A cooling fan's 2.97 mm hardened shaft turns at 1,700 rpm, usually lying level, and should do so for 30,000 hours without fresh oil. Measured backward from the running face of the thrust ring on the shaft, the bearing stops against four lugs at 0.2 mm, which are flat in to a radius of 3.8 mm and slope forward from there to 0.12 mm at their tips, at a radius of 3.7 mm, and a retaining washer turns with the shaft from 11.45 mm on; the plastic tube round it has an 8 mm bore and is staked hot over the bearing's back rim, from 10.8 mm on, into a lip that reaches in to a radius of 3.4 mm. The rotor weighs about 0.5 N, oil thrown off in front collects in a gutter in the tube and must find its way back, and 200,000 bearings are needed yearly.

Oil has to be stored in the bearing itself, so it is sintered bronze, pressed, sized and soaked. The 3 mm bore gives 0.03 mm of play.

Its 11 mm length leaves 0.45 mm of end play before the washer. The load is tiny: 0.5 N over 3 × 11 mm is 0.015 MPa, at 0.26 m/s. The length serves to hold the shaft straight and to store oil in a 2.5 mm wall.

Outside it measures 8.03 mm, a light press that won't split a plastic tube. Both ends are stepped back 0.2 mm at the rim, where the lugs bear in front and the lip behind, so the front face still meets the thrust ring. Three flutes, 0.4 mm deep, run the full length and lead oil back from the gutter; the lip closes them behind, so the oil soaks into the bronze through their walls. All of these lie along the pressing direction.

The model, in CadQuery:

```python
"""Sleeve bearing."""

import cadquery as cq

SLEEVE_D = 8
SLEEVE_BORE = 3
SLEEVE_L = 11
SLEEVE_TIGHT = 0.03
SLEEVE_LAND, SLEEVE_CHAMFER, FLUTES, FLUTE_D = 0.2, (0.25, 0.2), 3, 0.8


def turned(*profile):
    """A solid of revolution about z from (radius, z)."""
    return cq.Workplane("XZ").polyline(profile).close().revolve(360, (0, 0, 0), (0, 1, 0))


def sleeve_body(d):
    land, (wide, high) = SLEEVE_D / 2 - SLEEVE_LAND, SLEEVE_CHAMFER
    end = [(SLEEVE_BORE / 2, 0), (land - wide, 0), (land, high), (d / 2, high)]
    return turned(*end, *((r, SLEEVE_L - z) for r, z in reversed(end)))


def sleeve_outline():
    """Its flutes lead the oil back from the tube's gutter."""
    return (
        cq.Sketch()
        .circle((SLEEVE_D + SLEEVE_TIGHT) / 2)
        .parray(SLEEVE_D / 2, 15, 360, FLUTES)
        .circle(FLUTE_D / 2, mode="s")
        .reset()
    )


result = (
    cq.Workplane("XY")
    .placeSketch(sleeve_outline())
    .extrude(SLEEVE_L)
    .intersect(sleeve_body(SLEEVE_D + 1))
)
```
